Needed 25 times a year, this 281 mm length of a small submersible's 150 mm pressure hull holds out 1.0 MPa of sea water round a battery chassis 133.4 mm across, and none of its fittings may pierce it. It plugs into a 142 mm H8 bore, 22.5 deep, whose 2.5 mm dowel stands 4 mm proud at the top, 69.2 from the axis, and receives a sealed 141.9 mm spigot, 22 long, from behind, for which it holds a like dowel. At 45° from the top toward starboard, also 69.2 from the axis, a sprung 2.5 mm bonding pin in the floor of the bore ahead bears on this part's spigot, and one in this part bears on the next, so that one zinc anode guards all the tubes. Measured from the front seam, two sonar bars are held at 8 by M2.5 shoulder screws 10 mm either side of their centre lines, which lie 106° round from the top on each side; a keel fairing's brackets take M3 screws at 225 and 251, 8 each side of the keel line, and rubber rings of 2.5 mm cord sit round the outside at 217 and 270. A former of the chassis rests in the bore from 114 to 124.

With no port through the wall, the screw holes decide the section. An M3 hole with 5.4 mm of thread can't stay blind in a 3 mm wall, so 8 mm frames stand where the screws are. One more, from 104 to 155, carries the chassis's former. Flat-bottomed holes leave at least 1.7 mm of metal under them. Between the frames three bays are bored out to 3 mm, where hoop stress is 1.0 x 75 / 3 = 25 MPa, low for 6061-T6.

The part is turned from tube. Its front spigot, 141.9 x 22 mm, has two grooves for 3 mm cord and a flared notch for the dowel; the aft socket has a lead-in that spares the next seals, and two reamed holes in its floor for the next dowel and bonding pin. The ring grooves are only 0.65 mm deep, so the one above the socket still leaves 3.35 mm.

Two slots at the front shoulder take a lever for opening the seam, and a shallow line at each end shows how the sections line up. Anodising follows, then paint, on the outside between the seams only: spigot and socket have as little as 0.1 mm of play, which paint would fill. The bonding pin's hole and the spot on the spigot's tip that the pin ahead touches are masked throughout: a coat on either would break the path to the anode.

The part in CadQuery (millimetres):

```python
"""Aft body. Its origin is on the axis at the spigot's tip, 22 mm ahead of the front seam; y runs aft, z up and -x to starboard.

Stations in the values below count from the vehicle's nose, with this part's front seam at 562. Some values serve only the hull's other sections.
"""

import math
import cadquery as cq

HULL_R = 75
SEAMS = (160, 271, 562, 843, 1023)
SEAM_EDGE = 0.4
FRAME_R = 67  # 8 mm frames take the blind screws and the ports
BAY_R = 72  # 3 mm wall between the frames
BAY_RAMP = 5
AFT_BAYS = ((575, 666), (717, 781), (792, 808))
SOCKET_D, SOCKET_L = 142, 22.5  # H8
SPIGOT_D, SPIGOT_L = 141.9, 22
HULL_GROOVES, HULL_GROOVE_W, HULL_GROOVE_DEEP = (5.5, 12.5), 4.15, 2.45  # 3 mm cord, squeezed 18%
KEY_D = 2.5
KEY_R = 69.2
KEY_DEEP = 6
KEY_PRESS = 0.02
NOTCH_W, NOTCH_DEEP, NOTCH_FLARE = 2.7, 3.8, (2, 2.2)  # the flare, across and deep, finds a dowel 2 degrees aside
PRY_SLOT, PRY_FLOOR = (10, 4), 0.25  # two slots at each seam take a 10 mm lever; their floor is this far above the spigot
INDEX_MARK, INDEX_DEEP = (14, 1), 0.3  # a line across each seam, under an array or on the keel line
BLIND_TAP = 5.4  # thread that stays inside a frame
RING_Y, RING_GROOVE_W, RING_ROOT_D = (779, 832), 2.65, 148.7
BOND_CLOCK = 45
ARRAY_CLOCK = 106
ARRAY_SCREW_Y, ARRAY_SCREW_X = (165, 189.5, 570), 10
SHOULDER_SUNK = 0.3
KEEL_BRACKET_Y = (787, 813, 892)
KEEL_FOOT_X = 8
PITCHES = {2.5: 0.45, 3: 0.5}  # ISO 261
SIDES = (-1, 1)


def wall(y, clock, r, across=0):
    """A place at a station, clock angle and radius, with its z pointing outward."""
    return cq.Location((0, y, 0), (0, 1, 0), -clock) * cq.Location((across, 0, r))


def skin(across):
    """Height of the hull's skin to one side of its crown."""
    return math.sqrt(HULL_R**2 - across**2)


def bay(start, end):
    """Corners of a stretch of thinner wall between two frames."""
    return [(FRAME_R, start), (BAY_R, start + BAY_RAMP), (BAY_R, end - BAY_RAMP), (FRAME_R, end)]


def groove(start, width, root):
    """A ring that cuts a groove into the outside."""
    return cq.Workplane("XZ", origin=(0, start, 0)).circle(HULL_R + 1).circle(root / 2).extrude(-width)


def slot(at, length, width, angle=0):
    """A milled slot whose floor lies at the place."""
    return cq.Workplane(cq.Plane(at)).slot2D(length + width, width, angle).extrude(6)


def drill(at, d, depth):
    """A flat-bottomed hole that goes inward from the place."""
    return cq.Workplane(cq.Plane(at)).workplane(offset=1).circle(d / 2).extrude(-(depth + 1))


def blind_tap(at, d, depth):
    """A tapped hole with the flat-bottomed drill that goes first."""
    pitch = PITCHES[d]
    return drill(at, d, depth).union(drill(at, d - pitch, depth + 1.6 * pitch))


front, aft = SEAMS[2:4]
tip, floor = front - SPIGOT_L, aft - SOCKET_L

# a spigot with two grooves in front, a socket with a 15 degree lead-in aft
outer = [
    (SPIGOT_D / 2 - 0.6, tip),
    (SPIGOT_D / 2, tip + 1.5),
    (SPIGOT_D / 2, front),
    (HULL_R - SEAM_EDGE, front),
    (HULL_R, front + SEAM_EDGE),
    (HULL_R, aft - SEAM_EDGE),
    (HULL_R - SEAM_EDGE, aft),
]
inner = [(FRAME_R + 0.8, tip), (FRAME_R, tip + 0.8)]
for stretch in AFT_BAYS:
    inner += bay(*stretch)
inner += [(FRAME_R, floor), (SOCKET_D / 2, floor), (SOCKET_D / 2, aft - 3), (SOCKET_D / 2 + 0.8, aft)]

tube = cq.Workplane("XY").polyline(outer + inner[::-1]).close().revolve(360, (0, 0), (0, 1))
for y in HULL_GROOVES:
    tube = tube.cut(groove(tip + y, HULL_GROOVE_W, SOCKET_D - 2 * HULL_GROOVE_DEEP))
for y in RING_Y:
    tube = tube.cut(groove(y - RING_GROOVE_W / 2, RING_GROOVE_W, RING_ROOT_D))

# The flared notch in a spigot's tip that takes the dowel of the tube ahead.
side = [(NOTCH_W / 2 + NOTCH_FLARE[0], 0), (NOTCH_W / 2, NOTCH_FLARE[1]), (NOTCH_W / 2, NOTCH_DEEP)]
tube = tube.cut(
    cq.Workplane("XY", origin=(0, tip, KEY_R))
    .polyline(side + [(-x, y) for x, y in side[::-1]])
    .close()
    .extrude(7, both=True)
)

# The pry slots in the shoulder, and the index marks at the ends.
for clock in (ARRAY_CLOCK, -ARRAY_CLOCK):
    tube = tube.cut(slot(wall(front, clock, SPIGOT_D / 2 + PRY_FLOOR), *PRY_SLOT))
for y, clock in ((front, ARRAY_CLOCK), (aft, 180)):
    tube = tube.cut(slot(wall(y, clock, HULL_R - INDEX_DEEP), *INDEX_MARK, angle=90))

# reamed holes for the key and the bond in the socket's floor
key_r = (KEY_D - KEY_PRESS) / 2
core_r = round(2 * key_r - 0.2, 1) / 2
key_deep = KEY_DEEP + 0.6
for clock in (0, BOND_CLOCK):
    tube = tube.cut(
        cq.Workplane("XY", origin=wall(floor, clock, KEY_R).toTuple()[0])
        .polyline([
            (0, 1),
            (key_r, 1),
            (key_r, -KEY_DEEP),
            (core_r, -KEY_DEEP),
            (core_r, -key_deep),
            (0, -key_deep - 0.6 * core_r),
        ])
        .close()
        .revolve(360, (0, 0), (0, 1))
    )

# sliding feet of the arrays, each with a sunk seat for its screw's shoulder
for clock in (ARRAY_CLOCK, -ARRAY_CLOCK):
    for k in SIDES:
        at = wall(ARRAY_SCREW_Y[-1], clock, skin(ARRAY_SCREW_X) - SHOULDER_SUNK, k * ARRAY_SCREW_X)
        tube = tube.cut(drill(at, 4, 0)).cut(blind_tap(at, 2.5, BLIND_TAP - 0.6 - SHOULDER_SUNK))

# keel bracket
for y in KEEL_BRACKET_Y[:2]:
    for k in SIDES:
        tube = tube.cut(blind_tap(wall(y, 180, skin(KEEL_FOOT_X), k * KEEL_FOOT_X), 3, BLIND_TAP))

result = tube.translate((0, -tip, 0))
```
